- Covers the left side of a mining vehicle's tail, below a hose reel. Datum: front face of the front support, 360 mm above the floor; sizes are aft and up.
- Front support: a 30 mm plate edge with M10 threads 15 aft, at 120 and 790 up. From 875 up the edge stands 45 mm further inboard.
- Rear support: a bumper's side, starting 1,465 aft, its top 590 up, with M10 threads 1,490 aft at 330 and 530 up. Both supports lie in one upright plane.
- The vehicle's underside rises at 15° from 575 aft.
- The reel's outer edge is 78 mm inboard of the supports' plane.
- A stop button's box, 130 × 180, will be welded to its inside, behind an opening centred 115 aft, 580 up. The button's cable comes from the vehicle.
- Two steel ribs, 30 mm high and 10 mm thick, will be welded along its outside, centred 705 and 870 up.
- It comes off for service, and scrapes rock walls.
- Quantity: 60 a year.

A removable cover that scrapes rock wants few parts. I make it from one 6 mm S235 sheet, cut flat and bent once.

The sheet is 1,855 mm long and 895 mm high. Its top edge is turned in by 45 mm, which stiffens the long free edge and leaves a rounded bend outside. Measured from the supports' plane the lip reaches 39 mm inboard, so the reel still has 39 mm.

The lower edge follows the 15° rise, so nothing hangs below the tail. Behind 1,515 mm the sheet is cut away up to 615 mm. It overlaps the bumper far enough for its two bolts, then passes 25 mm above the bumper's top.

Four 11 mm holes take M10 bolts from outside, so one spanner releases it; the stop button's cable must be disconnected before it is taken away. The button's opening is 130 × 180 with 8 mm corners.

The sheet weighs about 65 kg and the ribs add about 8 kg, too much for two people to hold while the bolts come out. So the lip has two 11 mm holes with M10 weld nuts beneath, 300 and 1,300 mm aft and 24 mm inboard of the supports' plane. The centre of mass lies midway, about 800 mm aft, so neither end drops. They take lifting eyes, and a hoist must hold the guard before its bolts come out. Its two slings must be at least 1.5 m long, to pass clear of the reel's swivel, which stands out between them.

The model, in FreeCAD:

```python
"""Left reel guard. x runs inboard from its outer face, y forward, z up from the floor; the brief's datum is at y = -2565, z = 360."""

import FreeCAD as App
import Part
from FreeCAD import Vector
from math import radians, tan

GUARD = 6
PLATE = 30
BEND_RADIUS = 10
M10_CLEAR = 11
JACKS_Y = {"front": 2695, "rear": -2465}
JACK_PAD = 100
JACK_WALL_Y = JACKS_Y["rear"] - JACK_PAD
GUARD_TOP, GUARD_BOTTOM, GUARD_END_Y, RAMP_Y, RAMP = 1255, 360, -4420, -3140, 15
BUMPER_TOP = 950
BUMPER_START = -4030
GUARD_BUTTON_AT, BUTTON_NICHE = (-2680, 940), (130, 180, 30)
GUARD_BOLTS = [(JACK_WALL_Y - PLATE / 2, 480), (JACK_WALL_Y - PLATE / 2, 1150), (BUMPER_START - 25, 690), (BUMPER_START - 25, 890)]
LIFTING_EYES = [(GUARD + 24, JACK_WALL_Y - 300), (GUARD + 24, JACK_WALL_Y - 1300)]  # in the lip, with M10 weld nuts beneath


def prism(points, direction):
    """A closed outline, extruded."""
    return Part.Face(Part.makePolygon(points + points[:1])).extrude(direction)


def round_edge(shape, middle, radius):
    """Rounds the edge whose midpoint is given."""
    return shape.makeFillet(radius, [e for e in shape.Edges if e.CenterOfMass.distanceToPoint(middle) < 0.01])


def ramp_z(y):
    """The underside of the rising tail."""
    return GUARD_BOTTOM + (RAMP_Y - y) * tan(radians(RAMP))


front, lip, step_y, step_z = JACK_WALL_Y, 45, BUMPER_START - 50, BUMPER_TOP + 25

# The bent sheet
section = [(0, GUARD_BOTTOM), (0, GUARD_TOP), (lip, GUARD_TOP),
           (lip, GUARD_TOP - GUARD), (GUARD, GUARD_TOP - GUARD), (GUARD, GUARD_BOTTOM)]
part = prism([Vector(x, front, z) for x, z in section], Vector(0, GUARD_END_Y - front, 0))
middle_y = (front + GUARD_END_Y) / 2
part = round_edge(part, Vector(0, middle_y, GUARD_TOP), BEND_RADIUS + GUARD)
part = round_edge(part, Vector(GUARD, middle_y, GUARD_TOP - GUARD), BEND_RADIUS)

# Openings through the upright web
through = Vector(3 * GUARD, 0, 0)
tail = [(RAMP_Y, GUARD_BOTTOM), (step_y, ramp_z(step_y)), (step_y, step_z), (GUARD_END_Y, step_z), (GUARD_END_Y, GUARD_BOTTOM)]
tail_cut = prism([Vector(-GUARD, y, z) for y, z in tail], through)
tail_cut = round_edge(tail_cut, Vector(GUARD / 2, step_y, step_z), 10)

niche_y, niche_z = BUTTON_NICHE[:2]
niche = Part.makeBox(through.x, niche_y, niche_z,
                     Vector(-GUARD, GUARD_BUTTON_AT[0] - niche_y / 2, GUARD_BUTTON_AT[1] - niche_z / 2))
niche = niche.makeFillet(8, [e for e in niche.Edges if e.BoundBox.XLength > GUARD])

cuts = [tail_cut, niche]
for y, z in GUARD_BOLTS:
    cuts.append(Part.makeCylinder(M10_CLEAR / 2, through.x, Vector(-GUARD, y, z), Vector(1, 0, 0)))

# Holes through the lip
for x, y in LIFTING_EYES:
    cuts.append(Part.makeCylinder(M10_CLEAR / 2, 3 * GUARD, Vector(x, y, GUARD_TOP - 2 * GUARD)))

for tool in cuts:
    part = part.cut(tool)

result = part.removeSplitter()
Part.show(result)
```
